- The bell joins a fan motor's outer rotor to its bush, carries the induced current and turns incoming air outward. It runs at 2,560 rpm.
- Heights are above the mounting face.
- Laminated core, 35 to 65: finished bore 68.6 mm, outside 92 mm. Its 30 slots, 5.8 mm wide and 4 mm deep with round ends, lie at radius 37 and twist by 14°.
- Steel bush, 82 to 94: 15 mm across, with a 13 mm groove from 86 to 89.
- Stator inside: 68 mm across; its 65.6 mm cap reaches 81.4.
- Fixed flange wall: 83 mm across, top at 25.5. Spray and 1 mm wires must stay out, without rubbing.
- Wheel hub: 93.6 mm bore, underside at 23. Its steel ring, 91.9 mm bore, passes down over the dome and is pressed onto the core, from 35.5 to 47.5.
- Room: heights 14 to 105.
- Loads: 0.3 N m on the cage; 22 N axially between core and bush.
- Balance is corrected by adding weights.
- The foundry's only aluminium alloy conducts at 23 % IACS.
- 50,000 a year.

Casting A380 through the core and round the bush makes dome, bars and end rings one piece, with no joints in the current's path. The alloy conducts poorly, but each bar has 19.8 mm², which equals 19.8 × 23 / 60 = 7.6 mm² of a 60 % alloy.

- **Inside:** the cavity narrows upward from the core's bore, so one core pulls straight out. About 1 mm remains beside the stator's cap.
- **Bore:** it is ground together with the laminations, 1.5 mm past both ends, which keeps the 0.3 mm air gap even.
- **Bush:** metal fills its groove and locks it axially.
- **Skirt:** it overlaps the flange wall by 5 mm. The gap narrows from 1.2 to 0.8 mm, too little for a 1 mm wire.
- **Collar:** a step at height 23 stops the wheel's hub.
- **Dome:** its 50 mm radius leads air outward. Ten pockets hold 20 holes for balance weights, sunk into the thick upper end ring.
- **Crown:** six recesses keep the torn-off gates from standing proud.

CAD program (FreeCAD, mm):

```python
"""Rotor bell."""

import FreeCAD as App
import Part
from FreeCAD import Vector
from math import copysign, radians, sin, sqrt, tan

COLLAR_Z, WHEEL_Z, RING_Z, STACK_Z = 20.5, 23, 27, 35
STACK = 30
STACK_MID, STACK_TOP = STACK_Z + STACK / 2, STACK_Z + STACK
LEDGE_Z, POCKET_Z, TOP_Z = 72, 74.5, 94
RELIEF = 0.5
ROTOR_R, LEDGE_R, DOME_FOOT_R, CROWN_R, DOME_R, CROWN_BLEND = 46, 45.7, 43.7, 19.5, 50, 5
CROWN_T, COLLAR_R = 5, 48
POCKETS, POCKET_ANGLE, POCKET_R, POCKET_W, POCKET_RAMP = 10, 14, 37, 11.8, 21
WEIGHT_R, WEIGHT_D, WEIGHT_PITCH, WEIGHT_DEPTH = 39.5, 4.3, 6, 7.5
RECESSES, RECESS_ANGLE, RECESS_R, RECESS_D, RECESS_DEPTH = 6, 16, 12.9, 8.7, 3
PIP_D, PIP_DRAFT = 3.8, 7  # what is left of the casting's pin gates
FIELD_R, FIELD_ANGLE, FIELD_ARC = 29.3, 18, 136
BARS, BAR_R, BAR, SKEW = 30, 37, (5.8, 4), 14  # bars and end rings are sized for an alloy of 23 % IACS
CAST_STOCK = 0.25
RUN_OUT = 1.5
HUB_SEAT_H = 13
BUSH_D = 15
BUSH_L = 12
BUSH_EDGE = 1
BUSH_GROOVE_D, BUSH_GROOVE_W, BUSH_GROOVE_Z = 13, 3, 4
BUSH_Z = TOP_Z - BUSH_L
STATOR_R = 34
AIR_GAP = 0.3
BORE_R = STATOR_R + AIR_GAP
END_DISC = 1.2
COIL_H = 14
DISC_Z = STACK / 2 + END_DISC
COIL_Z = DISC_Z + COIL_H
FLANGE_R = 41.5
LABYRINTH = 0.7

ORIGIN, UP = Vector(0, 0, 0), Vector(0, 0, 1)


def radius_arc(start, end, radius):
    """An arc in the XZ plane that bulges to the left of its way, or to the right if the radius is negative."""
    chord = end - start
    sagitta = radius - copysign(sqrt(radius**2 - chord.Length**2 / 4), radius)
    left = Vector(-chord.z, 0, chord.x).normalize()
    return Part.Arc(start, (start + end) * 0.5 + left * sagitta, end).toShape()


def corner_arc(before, corner, after, radius):
    """The arc that rounds the corner between two straight lines."""
    u, v = (before - corner).normalize(), (after - corner).normalize()
    half = u.getAngle(v) / 2
    inward = (u + v).normalize()
    reach = radius / tan(half)
    return Part.Arc(corner + u * reach, corner + inward * (radius / sin(half) - radius), corner + v * reach).toShape()


def outline(*pieces):
    """The face inside a closed outline of points and arcs, joined by straight lines."""
    ends = [(p, p) if isinstance(p, Vector) else (p.Vertexes[0].Point, p.Vertexes[-1].Point) for p in pieces]
    edges = []
    for i, piece in enumerate(pieces):
        if not isinstance(piece, Vector):
            edges.append(piece)
        end, following = ends[i][1], ends[(i + 1) % len(ends)][0]
        if (following - end).Length > 1e-6:
            edges.append(Part.makeLine(end, following))
    return Part.Face(Part.Wire(edges))


def turned(points):
    """The solid of revolution of an outline of (radius, height)."""
    return outline(*[Vector(r, 0, z) for r, z in points]).revolve(ORIGIN, UP, 360)


def tube(bore, outside, length):
    return turned([(bore / 2, 0), (outside / 2, 0), (outside / 2, length), (bore / 2, length)])


def polar(shape, count, start=0):
    """Copies of a shape, evenly spaced around the Z axis."""
    return [shape.rotated(ORIGIN, UP, start + i * 360 / count) for i in range(count)]


def circles(body, z):
    """A body's round edges at one height, the smallest first."""
    level = [e for e in body.Edges if abs(e.CenterOfMass.z - z) < 0.01 and isinstance(e.Curve, Part.Circle)]
    return sorted(level, key=lambda e: e.Curve.Radius)


def cage_bar():
    """One skewed bar of the squirrel cage."""
    length, width = BAR
    r, y = width / 2, (length - width) / 2
    bar_section = outline(
        Part.Arc(Vector(BAR_R + r, y, 0), Vector(BAR_R, y + r, 0), Vector(BAR_R - r, y, 0)).toShape(),
        Part.Arc(Vector(BAR_R - r, -y, 0), Vector(BAR_R, -y - r, 0), Vector(BAR_R + r, -y, 0)).toShape(),
    )
    sweep = Part.BRepOffsetAPI.MakePipeShell(Part.Wire([Part.makeLine(ORIGIN, Vector(0, 0, STACK))]))
    sweep.setAuxiliarySpine(Part.makeHelix(STACK * 360 / SKEW, STACK, 1), True, False)
    sweep.add(bar_section.OuterWire)
    sweep.build()
    sweep.makeSolid()
    return sweep.shape()


def pocket_tool():
    """One pocket of the dome with its holes for balance weights."""
    flare = POCKET_W / 2 + 10 * tan(radians(POCKET_RAMP))
    a, b = Vector(FIELD_R, -POCKET_W / 2, POCKET_Z), Vector(FIELD_R, POCKET_W / 2, POCKET_Z)
    c, d = Vector(FIELD_R, flare, POCKET_Z + 10), Vector(FIELD_R, -flare, POCKET_Z + 10)
    pocket = outline(corner_arc(d, a, b, 1), corner_arc(a, b, c, 1), c, d).extrude(Vector(ROTOR_R - FIELD_R, 0, 0))
    core = Part.makeCone(POCKET_R, POCKET_R - 1, TOP_Z - POCKET_Z, Vector(0, 0, POCKET_Z))
    pocket = pocket.cut(core.rotated(ORIGIN, UP, 180))  # the cone's seam is kept away from the back wall
    back_wall = [e for f in pocket.Faces if isinstance(f.Surface, Part.Cone) for e in f.Edges]
    pocket = pocket.makeFillet(0.4, [e for e in back_wall if e.CenterOfMass.z < POCKET_Z + 9])
    # holes for balance weights
    tip_r = WEIGHT_D / 2 - WEIGHT_DEPTH * tan(radians(4))
    holes = [Part.makeCone(WEIGHT_D / 2, tip_r, WEIGHT_DEPTH, Vector(WEIGHT_R, y, POCKET_Z), Vector(0, 0, -1))
             for y in (-WEIGHT_PITCH / 2, WEIGHT_PITCH / 2)]
    return pocket.multiFuse(holes)


def recess_tool():
    """One round recess of the crown, with the pip left standing in it."""
    floor_z = TOP_Z - RECESS_DEPTH
    floor_r = RECESS_D / 2 - RECESS_DEPTH * tan(radians(15))
    recess = Part.makeCone(floor_r, RECESS_D / 2, RECESS_DEPTH, Vector(0, 0, floor_z))
    recess = recess.makeFillet(1.5, circles(recess, floor_z))
    pip_r = PIP_D / 2 - RECESS_DEPTH * tan(radians(PIP_DRAFT))
    recess = recess.cut(Part.makeCone(PIP_D / 2, pip_r, RECESS_DEPTH, Vector(0, 0, floor_z)))
    return recess.translated(Vector(RECESS_R, 0, 0))


def rotor_casting():
    """Dome, cage bars and lower end ring in one casting; its origin lies in the mounting face."""
    ceiling, boss_r = TOP_Z - CROWN_T, BUSH_D / 2 + 3

    dome_foot = Vector(DOME_FOOT_R, 0, LEDGE_Z)
    dome_centre = radius_arc(Vector(CROWN_R, 0, TOP_Z), dome_foot, DOME_R).Curve.Center
    blend_z, blend_reach = TOP_Z - CROWN_BLEND, DOME_R - CROWN_BLEND
    blend_centre = Vector(dome_centre.x + sqrt(blend_reach**2 - (blend_z - dome_centre.z)**2), 0, blend_z)
    blend_start = blend_centre + UP * CROWN_BLEND
    blend_end = dome_centre + (blend_centre - dome_centre) * (DOME_R / blend_reach)

    vault_top = Vector(CROWN_R, 0, ceiling)
    vault_foot = Vector(BORE_R - 0.8, 0, STACK_MID + COIL_Z + 0.8)
    boss_top, boss_foot = Vector(boss_r + 0.5, 0, ceiling), Vector(boss_r, 0, BUSH_Z + 1)
    bush_foot = Vector(BUSH_D / 2, 0, BUSH_Z + 1)
    groove_z = BUSH_Z + BUSH_GROOVE_Z

    bell = outline(
        radius_arc(blend_start, blend_end, CROWN_BLEND),
        radius_arc(blend_end, dome_foot, DOME_R),
        Vector(LEDGE_R - 0.2, 0, LEDGE_Z),
        Vector(LEDGE_R, 0, STACK_TOP),
        Vector(BORE_R - CAST_STOCK, 0, STACK_TOP),
        radius_arc(vault_foot, vault_top, 15 - DOME_R),
        corner_arc(vault_top, boss_top, boss_foot, 1.2),
        corner_arc(boss_top, boss_foot, bush_foot, 1.2),
        bush_foot,
        Vector(BUSH_D / 2, 0, groove_z),
        Vector(BUSH_GROOVE_D / 2, 0, groove_z),
        Vector(BUSH_GROOVE_D / 2, 0, groove_z + BUSH_GROOVE_W),
        Vector(BUSH_D / 2, 0, groove_z + BUSH_GROOVE_W),
        Vector(BUSH_D / 2, 0, TOP_Z - BUSH_EDGE),
        Vector(BUSH_D / 2 + 0.5, 0, TOP_Z),
    ).revolve(ORIGIN, UP, 360)
    bell = bell.rotated(ORIGIN, UP, POCKET_ANGLE - 180 / POCKETS)  # puts the seam midway between two pockets

    # sunken label field
    inner, outer = [Vector(r, 0, dome_centre.z - RELIEF + sqrt(DOME_R**2 - (r - dome_centre.x)**2))
                    for r in (CROWN_R + 0.3, FIELD_R)]
    field = outline(radius_arc(inner, outer, DOME_R), Vector(outer.x, 0, TOP_Z + 1), Vector(inner.x, 0, TOP_Z + 1))
    bell = bell.cut(field.revolve(ORIGIN, UP, FIELD_ARC).rotated(ORIGIN, UP, FIELD_ANGLE))

    bell = bell.cut(polar(pocket_tool(), POCKETS, POCKET_ANGLE))
    on_dome = Part.Vertex(0, -FIELD_R, TOP_Z - CROWN_T)
    dome_face = min(bell.Faces, key=lambda f: f.distToShape(on_dome)[0])
    rim = dome_face.OuterWire
    bell = bell.makeFillet(0.3, [e for w in dome_face.Wires if not w.isSame(rim) for e in w.Edges])

    bell = bell.cut(polar(recess_tool(), RECESSES, RECESS_ANGLE))
    bell = bell.makeFillet(0.3, circles(bell, TOP_Z)[RECESSES:2 * RECESSES])
    bell = bell.makeFillet(0.5, circles(bell, LEDGE_Z))

    skirt = FLANGE_R + LABYRINTH  # end ring, labyrinth skirt and the collar that stops the hub
    end_ring = turned([(BORE_R, STACK_Z), (ROTOR_R + CAST_STOCK, STACK_Z), (ROTOR_R + 0.5, WHEEL_Z), (COLLAR_R - 0.1, WHEEL_Z), (COLLAR_R, COLLAR_Z),
                       (skirt + 0.5, COLLAR_Z), (skirt, RING_Z), (BORE_R + 0.4, RING_Z)])
    end_ring = end_ring.makeFillet(0.5, circles(end_ring, RING_Z)[-1:])

    bars = polar(cage_bar().translated(Vector(0, 0, STACK_Z)), BARS)
    return bell.multiFuse([end_ring] + bars)


bell = rotor_casting()
# bore and hub seat are ground after casting, true to the bush
ground_z = Vector(0, 0, STACK_Z - RUN_OUT)
bell = bell.cut(Part.makeCylinder(BORE_R, STACK + 2 * RUN_OUT, ground_z))
bell = bell.cut(tube(2 * ROTOR_R, 2 * COLLAR_R, HUB_SEAT_H).translated(ground_z))

result = bell
Part.show(result)
```
